A drone's arm folds at a hinge. This ring slides along the arm and locks the two halves in line, worked by a bare or gloved hand.

Along the arm's axis, x = 0 is the face where the halves meet:
- inner half (x below 0): a 42.4 mm flange from −10 to 0; behind it a 39.4 mm body
- outer half: 42.4 mm, then an M45 × 2 male thread from 10 to 20
- a fixed collar ends the travel at −71; to fold, the whole ring must get behind −20
- bending across the joint: 62 N m at full thrust
- hand torque about 5 N m
- must not shake loose, nor let spray in at its rear end
- opened and shut several times a day, in grit

Quantity: 1,800 a year.

With a flange on one half and a thread on the other, the natural lock is a union nut: a shoulder pulls the flange while the thread pulls the other half. It is turned from 6061-T6 tube.

The ring is 40 mm long, so it fits between the collar and −20 when open. The thread engages over 8 mm, four turns. A relief behind it lets the tool run out. Between thread and shoulder, a 42.5 mm bore guides the ring closely on both halves, so it also resists bending. The 46.5 mm waist has a 2 mm wall, and even if it carried all 62 N m it would see 21 MPa.

Two raised rims, 50 and 52 mm, give the fingers a hold.

In the rear bore is a groove, 2 mm wide and 41.9 mm in diameter. An O-ring of 1.5 mm cord is squeezed to 1.25 mm there on the inner half's body. It brakes the ring against vibration and keeps spray from the shoulder.

The model, in build123d:

```python
"""Lock sleeve."""

from build123d import *

LEAD_IN = 0.5  # chamfer where one piece enters another
GUIDE_D = 42.5
FLANGE_L = 10
LOCK_THREAD, LOCK_PITCH, LOCK_THREAD_X, LOCK_RELIEF = 45, 2, (10, 20), (45.4, 4)  # M45 x 2 on the outer half, greased
LOCK_RING_X = -18
LOCK_GROOVE = (41.9, 2)
SLEEVE_BACK, SLEEVE_FRONT, SLEEVE_BORE, SLEEVE_EDGE = -22, 18, 39.7, 0.8
SLEEVE_RIMS, SLEEVE_WAIST, SLEEVE_WAIST_X = (50, 52), 46.5, (-11.5, 2)  # the two raised rims are knurled


def outline(points, plane=Plane.XZ):
    with BuildSketch(plane) as flat:
        Polygon(*points, align=None)
    return flat.sketch


def lock_sleeve_section():
    """A union nut: four turns on the outer half draw its shoulder against the inner half, and so clamp the joint faces."""
    bore, guide, thread, threaded = SLEEVE_BORE / 2, GUIDE_D / 2, LOCK_THREAD / 2, LOCK_THREAD_X[0]
    back, front, waist, (start, end), edge = SLEEVE_RIMS[0] / 2, SLEEVE_RIMS[1] / 2, SLEEVE_WAIST / 2, SLEEVE_WAIST_X, SLEEVE_EDGE
    relief, relief_x = LOCK_RELIEF[0] / 2, threaded - LOCK_RELIEF[1]
    groove = [(LOCK_RING_X + way * LOCK_GROOVE[1] / 2, r) for way, r in ((1, bore), (1, LOCK_GROOVE[0] / 2), (-1, LOCK_GROOVE[0] / 2), (-1, bore))]
    return outline([(SLEEVE_BACK, bore + LEAD_IN), (SLEEVE_BACK, back - edge), (SLEEVE_BACK + edge, back), (start - edge, back), (start, back - edge), (start, waist),
                    (end, waist), (end, front - edge), (end + edge, front), (SLEEVE_FRONT - edge, front), (SLEEVE_FRONT, front - edge),
                    (SLEEVE_FRONT, thread), (threaded, thread), (threaded, relief), (relief_x, relief), (relief_x, (LOCK_THREAD - LOCK_PITCH) / 2), (relief_x - 0.5, guide), (-FLANGE_L, guide),
                    (-FLANGE_L, bore + 0.2), (-FLANGE_L - 0.2, bore), *groove, (SLEEVE_BACK + LEAD_IN, bore)], Plane.XY)


with BuildPart() as sleeve:
    revolve(lock_sleeve_section(), Axis.X)

result = sleeve.part
```
